Two of these carry a quadcopter's 12 g camera, one on each side, and let the pilot tilt it from level to 30 degrees up in steps of 10. From the pivot, on the outer face of a fixed lug: a shoulder screw, 3 mm in diameter and 1.6 mm long with a 4.6 mm head, is the axle. The camera's side has an M2 thread 7.8 mm ahead, in a groove 4.3 mm wide whose round front end lies 10.5 mm ahead and whose floor is 3 mm inboard. A fixed pin of 1.6 mm stands 1.4 mm out of the lug at 5.2 mm radius, 15 degrees below straight aft. A sprung catch presses forward with 1.3 N, 10 degrees above straight aft, and a wall stands 8.5 mm behind. At full thrust the camera turns each piece with 4.5 N mm. Make 10,000 a year.

A toothed edge, a slot and a key on one small piece are best moulded, and 10,000 a year favours a single shape for both sides. So the cheek is symmetrical about its fore-and-aft line. Notches run 60 degrees each way from the rear, and whichever side it is fitted on, the catch finds them.

- The disc has 8.3 mm radius, 0.2 mm clear of the wall. Its notches are 0.5 mm deep with 45 degree flanks, so 1.3 N at 7.8 mm holds about 10 N mm against 4.5.
- The disc is 1.5 mm thick under a 1.6 mm shoulder, so the tightened screw leaves it free to turn.
- A curved slot round the pin ends the travel at 0 and 30 degrees.
- A key of 6.2 x 4.2 mm fits the width of the camera's groove, so one screw is enough to stop the camera turning on the cheek.

Glass-filled nylon keeps the notches crisp and wears well.

CAD program (build123d, mm):

```python
"""Camera cheek. x points forward from the pivot and z outward."""

import math
from build123d import *

MOULDED_PLAY = 0.2
M2_CLEAR = 2.2
TILT = 30
CHEEK_R = 8.3
CHEEK_T = 1.5
CHEEK_BOSS = 2.7
CHEEK_ARM = 7.8
CHEEK_PAD = 3
STOP_R = 5.2
STOP_D = 1.6
CLICK, NOTCHES, NOTCH_DEPTH, ARC_SLOT_R, ARC_SLOT_W = 10, 13, 0.5, 6.2, 1.2  # the tilt clicks in steps of 10 degrees
PIVOT_D = 3
CAMERA_BACK = 3


def polar(r, degrees, centre=(0, 0)):
    return centre[0] + r * math.cos(math.radians(degrees)), centre[1] + r * math.sin(math.radians(degrees))


def discs(points, d, plane=Plane.XY):
    with BuildSketch(plane) as sketch:
        with Locations(*points):
            Circle(d / 2)
    return sketch.sketch


def stadium(length, width, at=(0, 0), angle=0, plane=Plane.XY):
    with BuildSketch(plane) as sketch:
        with Locations(at):
            SlotOverall(length, width, rotation=angle)
    return sketch.sketch


def level(z):
    return Plane.XY.offset(z)


sweep, sector = TILT - 2 * math.degrees(0.1 / STOP_R), (NOTCHES - 1) * CLICK
with BuildPart() as part:
    with BuildSketch():
        Circle(CHEEK_R)
        with PolarLocations(CHEEK_R - NOTCH_DEPTH, NOTCHES, 180 - sector / 2, sector, endpoint=True):
            Polygon((0, 0), (0.7, -0.7), (0.7, 0.7), align=None, mode=Mode.SUBTRACT)
        with Locations((CAMERA_BACK, 0)):
            Rectangle(CHEEK_R, 3 * CHEEK_R, align=(Align.MIN, Align.CENTER), mode=Mode.SUBTRACT)
    extrude(amount=CHEEK_T)
    with BuildSketch():
        Circle(4.2)
        with Locations((CHEEK_ARM, 0)):
            Circle(2.8)
        Polygon(polar(4.2, -80), polar(2.8, -80, (CHEEK_ARM, 0)), polar(2.8, 80, (CHEEK_ARM, 0)), polar(4.2, 80), align=None)
    extrude(amount=CHEEK_BOSS)
    extrude(stadium(6.2, 4.2, (CHEEK_ARM - 0.4, 0)), -CHEEK_PAD, taper=1)  # keys into the camera
    for r, arc, width in ((ARC_SLOT_R, sector - CLICK, ARC_SLOT_W), (STOP_R, sweep, STOP_D + 0.2)):
        with BuildSketch():
            SlotArc(Edge.make_three_point_arc(*(polar(r, 180 + k * arc / 2) for k in (-1, 0, 1))), width)
        extrude(amount=CHEEK_T, mode=Mode.SUBTRACT)
    extrude(discs([(0, 0)], 5.4, level(CHEEK_T)), CHEEK_BOSS, mode=Mode.SUBTRACT)
    extrude(discs([(0, 0)], PIVOT_D + MOULDED_PLAY), CHEEK_T, mode=Mode.SUBTRACT)
    extrude(discs([(CHEEK_ARM, 0)], M2_CLEAR), 5, both=True, mode=Mode.SUBTRACT)

result = part.part
```
